- End stop for the sliding handle of a bench vise, one at each end.
- Datum: the shoulder at the end of the 13 mm bar.
- From it stands an M10x1 stud, 7 mm long, with a 2 mm thread relief at its root.
- The bar slides through a 13.8 mm hole with 17.5 mm countersinks. This piece must never enter the hole.
- A rubber ring, 21 mm outside, lies on the bar just behind the shoulder and has to be kept on.
- Users pull on it with 200 N, and now and then with 700 N.
- It drops against the stop many times a day, and palms press on it.
- 40,000 a year.

It has to stop the bar, back the rubber ring and feel smooth in the palm. At 19 mm across it is wider than the countersinks, and it covers most of the ring's face.

Cold heading from C10C wire suits 40,000 simple round pieces. The shape has no undercut: a short cylinder, a rounded shoulder and a low dome, 14 mm long in all. Heading leaves only the hole to cut.

The hole is drilled 9 mm to a depth of 10 mm and tapped M10x1 for 8.5 mm. The 7 mm stud therefore can't bottom, and the flat face pulls up on the bar's shoulder. The hole is blind, so the dome stays whole, with about 1.3 mm over the drill's point. Chrome plating follows the last cut.

CAD program (OpenSCAD, mm):

```openscad
// Knob.

$fn = 96;

KNOB_D = 19;
KNOB_L = 11;
KNOB_TIP_D = 13;
KNOB_CHAMFER = 0.6;
DOME_D = 12;
DOME_H = 3;
KNOB_SIDE_L = 4;  // top of the straight side
STUD_D = 10;
STUD_PITCH = 1;
KNOB_THREAD_L = 8.5;
KNOB_DRILL_L = 10;

eps = 0.01;

// Points of an arc about c, from angle a0 to a1, both ends included.
function arc(c, r, a0, a1, n = 24) =
    [for (i = [0 : n]) let (a = a0 + (a1 - a0) * i / n) c + r * [cos(a), sin(a)]];

// Blind hole that ends in the drill's point; thread is [size, length].
module drilled(d, depth, thread, point = 140) {
    thread_d = thread[0];
    thread_l = thread[1];
    tip = d / 2 / tan(point / 2);
    rotate_extrude()
        polygon([
            [0, -eps],
            [thread_d / 2, -eps],
            [thread_d / 2, thread_l],
            [d / 2, thread_l],
            [d / 2, depth],
            [0, depth + tip],
        ]);
}

dome_r = (pow(DOME_D / 2, 2) + pow(DOME_H, 2)) / (2 * DOME_H);
dome_z = KNOB_L + DOME_H - dome_r;

// The flank is an arc tangent to the straight side.
flank_w = (KNOB_D - KNOB_TIP_D) / 2;
flank_h = KNOB_L - KNOB_SIDE_L;
flank_r = (pow(flank_w, 2) + pow(flank_h, 2)) / (2 * flank_w);

module knob() {
    difference() {
        rotate_extrude()
            polygon(concat(
                [
                    [0, 0],
                    [KNOB_D / 2 - KNOB_CHAMFER, 0],
                    [KNOB_D / 2, KNOB_CHAMFER],
                ],
                arc([KNOB_D / 2 - flank_r, KNOB_SIDE_L], flank_r,
                    0, atan2(flank_h, flank_r - flank_w)),
                arc([0, dome_z], dome_r,
                    atan2(KNOB_L - dome_z, DOME_D / 2), 90)
            ));
        drilled(STUD_D - STUD_PITCH, KNOB_DRILL_L, thread = [STUD_D, KNOB_THREAD_L], point = 118);
    }
}

knob();
```
